Four posts hold a hotplate above its body, and each needs a distance piece that carries load but passes little heat.

- It stands between a steel tray above and a heat shield below, whose faces are 13.7 mm apart.
- An M3 stud runs through it and is pulled tight by a nut on a spring washer.
- Load: 21 N of compression from the plate, plus the nut's pull. The stud takes any tension.
- The tray may reach 250 °C, and the parts grow and shift slightly as they heat.
- 80,000 a year.

The load is small and only ever compressive, while the heat is what matters, so a ceramic suits. I take steatite, dry-pressed and fired, as a plain tube 13.7 mm high.

I keep it slender, 7 mm outside with a 3.5 mm bore, which leaves 28.9 mm² of section. At about 2.5 W/m K it passes 2.5 x 28.9e-6 / 0.0137 = 0.005 W/K, or half a watt for every 100 K. A stainless tube of the same size would pass about six times as much. The 21 N comes to less than 1 MPa.

The bore leaves 0.25 mm round the stud, so the metal can grow without splitting the tube. The outer edges have 0.3 mm chamfers, since sharp ceramic edges chip in handling. The straight shape presses along its axis.

The part in CadQuery (millimetres):

```python
"""Upper spacer."""

import cadquery as cq

PAN_TOP = 86
PAN_T = 1.2
MICA_T, PLATE_T, TRAY_T = 0.5, 1, 1
PAD_T, PAD_SQUEEZE = 4, 1  # ceramic fibre felt above the tray, its free thickness and its squeeze: the spring that holds the heater to the pan with about 50 N
WIRE_D = 0.3
CEILING = PAN_TOP - PAN_T
CARD_Z = CEILING - 2 * MICA_T - WIRE_D
MICA_Z = CARD_Z - WIRE_D - MICA_T
PLATE_Z = MICA_Z - PLATE_T
TRAY_TOP = PLATE_Z - PAD_T + PAD_SQUEEZE
SHIELD_Z = 63
SHIELD_T = 1
SPACER_D = 7
SPACER_BORE = 3.5
height = TRAY_TOP - TRAY_T - SHIELD_Z - SHIELD_T

tube = (
    cq.Workplane("XY")
    .circle(SPACER_D / 2)
    .extrude(height)
    .edges("%CIRCLE")
    .chamfer(0.3)
    .faces(">Z")
    .workplane(origin=(0, 0, height))
    .hole(SPACER_BORE)
)

result = tube
```
